- Closes the open end of a welded steel tube that carries a gear rack along a bridge floor.
- The tube is 100 × 100 mm outside with a 6 mm wall; its inside corners have a 6 mm radius.
- Nothing may stand out beyond the tube's end.
- It carries no working load. It keeps scale and dirt out of a tube that nobody can clean.
- Both ends of the tube are closed for good, and air trapped inside must be able to escape.
- Twelve are needed a year.

Since nothing may stand proud, the cap goes inside the tube rather than over its end. The opening is 100 - 2 × 6 = 88 mm square. A cap of the same 88 mm would have no clearance, and neither a rolled tube nor a cut plate is true enough for that. So the cap is 87 mm square, which leaves 0.5 mm a side for the weld to bridge; where a tube's opening measures small, its cap is ground to suit. Its corners have a 7 mm radius, 1 mm more than the tube's, so they don't catch before the edges are home.

With no load to carry, 3 mm is enough to weld flush to the 6 mm wall. A 4 mm hole in the middle vents the tube; without one, air heated by the last weld would blow out through the molten seam.

It is cut from S355 plate, the same steel as its tube, so the weld needs no special filler.

CAD program (FreeCAD, mm):

```python
"""Stand cap."""

import FreeCAD as App
import Part
from FreeCAD import Vector

END_CAP_T, END_CAP_GAP = 3, 0.5  # thickness, and the gap on each side that the weld bridges
RACK_STAND = 100
STAND_SECTION = (RACK_STAND, RACK_STAND, 6)


def end_cap(w, h, wall):
    """Welded flush into a hollow section; the hole vents it."""
    off = 2 * (wall + END_CAP_GAP)
    length, width = w - off, h - off
    cap = Part.makeBox(length, width, END_CAP_T, Vector(-length / 2, -width / 2, 0))
    corners = [e for e in cap.Edges if abs(e.CenterOfMass.z - END_CAP_T / 2) < 0.01]
    cap = cap.makeFillet(wall + 1, corners)
    return cap.cut(Part.makeCylinder(4 / 2, END_CAP_T + 2, Vector(0, 0, -1)))


result = end_cap(*STAND_SECTION)
Part.show(result)
```
